A sheet-metal junction box on a woodworking machine must keep fine dust out. Design the seal under its lid.
- Box and lid measure 300 x 250 mm. Origin at the middle.
- Along both 300 mm sides the box has lips, 26 mm wide including a 4 mm bend at the outer edge.
- Across the short ends, the lid faces only the edge of a 2 mm sheet, from 144 to 146 mm out, level with the lips.
- Four M6 screws at (±120, ±110) pull the lid down on steel spacers, 13 mm in diameter, which hold it 2 mm above the lips.
- The lid comes off for service and goes back with the same seal.
- 150 a year.

The spacers fix the closed gap at 2 mm at the screws. Foam 3 mm thick is then squeezed there by a third every time, however hard the screws are tightened.

Between the screws, 240 mm apart along the lips, the foam bows the flat 2 mm steel lid outward. Foam that takes 50 kPa to squeeze by a third pushes with up to 0.05 x 26 = 1.3 N/mm along each lip. Midway it lifts the lid by about 0.8 mm, and only 0.2 mm of squeeze is left. So the foam must be a soft grade that takes 25 kPa at most: about 0.3 mm is then left midway, a tenth of its thickness, which still keeps it pressed on the lip.

I cut a single frame from soft closed-cell foam sheet, so there are no corner joints to leak. Closed cells don't let dust through the foam itself. A simple cutting tool or a knife plotter is enough for 150 a year.

Along the lips the frame is 26 mm wide, like the lips. At the ends it is 12 mm wide, from 138 to 150 mm out. The thin sheet edge presses into it with 6 mm of foam inside and 4 mm outside, which allows for a lid that sits slightly off.

Holes of 14 mm clear the spacers, so no foam gets caught under them. The frame is glued to the lid and comes away with it.

CAD program (CadQuery, mm):

```python
"""Lid gasket."""

import cadquery as cq

SHIM = (7, 13, 2)
BOX = (300, 250, 110)
BOX_LIP = 26
LID_SCREWS = (240, 220)
GASKET_T, GASKET_END_W = 3, 12  # the lid's spacers let it be squeezed by a third

opening = (
    cq.Workplane("XY")
    .rect(BOX[0] - 2 * GASKET_END_W, BOX[1] - 2 * BOX_LIP)
    .extrude(GASKET_T)
    .edges("|Z")
    .fillet(4)
)

gasket = (
    cq.Workplane("XY")
    .rect(*BOX[:2])
    .extrude(GASKET_T)
    .edges("|Z")
    .fillet(4)
    .cut(opening)
    .faces(">Z")
    .workplane(origin=(0, 0, 0))
    .rarray(*LID_SCREWS, 2, 2)
    .hole(SHIM[1] + 1)
)

result = gasket
```
